The upper electronics deck of an underwater glider, in the dry hull. Positions are millimetres aft of the front posts and to either side of the hull's centreline.

- Four posts with M4 threads carry it, at 0 and 286, ±62. Their tops are 38.5 above the hull's axis.
- The hull's bore is 203, and the deck slides into it from one end.
- Main board, 160 × 120, centred at (90, 0): six M3 screws at −75, 0 and +75 along, ±55 across. Some leads drop from its underside, within 35 of its middle, to the deck below.
- Computer board, 64 × 90, centred at (210, −15): four M3 screws at ±27, ±40.
- Tilt sensor, 26 × 60, at (266, 0): two M3 threads in its base, ±22 across.
- Boards must stand clear of the metal. The load is under 0.5 kg, but the deck must not drum or sag.
- 50 a year.

A light load over a 286 mm span asks for stiffness more than strength, and a folded channel gives that cheaply. I laser-cut it from 1.5 mm 5052-H32, which bends well, and fold up two flanges 23 mm high. The tray is 310 mm long and 148 mm wide.

The flanges' top corners are 74 mm out and 61.5 mm up, so they lie √(74² + 61.5²) = 96 mm from the axis, 5 mm inside the bore. Seven slots, 33 × 9 mm, lighten each flange.

An 80 mm window under the main board lets its leads drop straight to the lower deck. It still leaves metal round the board's middle screws, whose holes start 13 mm from its edge.

The boards stand on M3 standoffs clinched into ten 4.2 mm holes, so each board can be screwed down from above without holding a nut. The tilt sensor is screwed from below through two 3.4 mm holes, and four 4.5 mm holes fit the posts.

CAD program (CadQuery, mm):

```python
"""Upper tray. x runs aft from its front edge, 12 ahead of the front posts, and z up from its underside, which lies on the posts' tops.
The places of posts, boards and modules are listed from the glider's nose; from_edge counts them from the tray's front edge."""

import cadquery as cq


def both_sides(*points):
    return [(side * a, b) for a, b in points for side in (-1, 1)]


CLEAR = {2.5: 2.9, 3: 3.4, 4: 4.5, 5: 5.5, 6: 6.6, 8: 9}  # ISO 273 clearance holes
CLINCH_D = 4.2


def about(centre, points):
    return [(centre[0] + x, centre[1] + y) for x, y in points]


SHEET_T = 1.5
UPPER_TRAY_X = 1100
UPPER_TRAY = (310, 148, 23)
UPPER_SLOTS = (7, 43, 33, 9)
TRAY_BEND_R = 2
POSTS = [(x, y) for x in (1112, 1398) for y in (-62, 62)]
MODULES = {"Satellite modem": ((1195, -49), (132, 48, 17)), "GPS receiver": ((1325, -49), (72, 42, 12)), "Radio modem": ((1190, 49), (127, 50, 16)),
           "Beacon": ((1322, 49), (100, 46, 15)), "Attitude sensor": ((1378, 0), (26, 60, 14)), "Air pump": ((1330, 18), (64, 22, 28)),
           "Air valve": ((1350, -16), (40, 18, 22)), "Catalyst": ((1170, -17), (70, 22, 24)), "Probe electronics": ((790, -42), (80, 44, 16))}
INTERFACE_AT = (1202, 0)
CONTROLLER_AT = (1322, -15)
INTERFACE_HOLES = [(x, y) for x in (-75, 0, 75) for y in (-55, 55)]
CONTROLLER_HOLES = both_sides((27, -40), (27, 40))
UPPER_WINDOW_D = 80  # under the interface board, for the leads to the lower deck


def module_holes(size):
    length, width, _ = size
    return [(side * (length / 2 - 8), 0) if length > width else (0, side * (width / 2 - 8)) for side in (-1, 1)]


def module_bolts(*names):
    return [point for name in names for point in about(MODULES[name][0], module_holes(MODULES[name][1]))]


def from_edge(x, points):
    return about((-x, 0), points)


UPPER_FEET = about(INTERFACE_AT, INTERFACE_HOLES) + about(CONTROLLER_AT, CONTROLLER_HOLES)


def holes(points, d):
    """Cutters for like holes through the tray's floor."""
    return cq.Workplane("XY").pushPoints(from_edge(UPPER_TRAY_X, points)).circle(d / 2).extrude(SHEET_T)


def channel(size):
    """A tray's bent sheet, before its holes."""
    length, width, height = size
    outside = (
        cq.Workplane("XY")
        .box(length, width, height, centered=(False, True, False))
        .edges("|X and <Z")
        .fillet(TRAY_BEND_R + SHEET_T)
    )
    inside = (
        cq.Workplane("XY", origin=(0, 0, SHEET_T))
        .box(length, width - 2 * SHEET_T, height, centered=(False, True, False))
        .edges("|X and <Z")
        .fillet(TRAY_BEND_R)
    )
    return outside.cut(inside)


def slot_row(size, slots):
    """The middles (x, z) of the lightening slots in a tray's flanges."""
    count, pitch, _, width = slots
    return [(size[0] / 2 + pitch * (k - (count - 1) / 2), size[2] - 3.5 - width / 2) for k in range(count)]


def flange_slots(size, slots):
    return cq.Workplane("XZ").pushPoints(slot_row(size, slots)).slot2D(*slots[2:]).extrude(size[1], both=True)


result = (
    channel(UPPER_TRAY)
    .cut(flange_slots(UPPER_TRAY, UPPER_SLOTS))
    .cut(holes(POSTS, CLEAR[4]))
    .cut(holes(module_bolts("Attitude sensor"), CLEAR[3]))
    .cut(holes([INTERFACE_AT], UPPER_WINDOW_D))
    .cut(holes(UPPER_FEET, CLINCH_D))
)
```
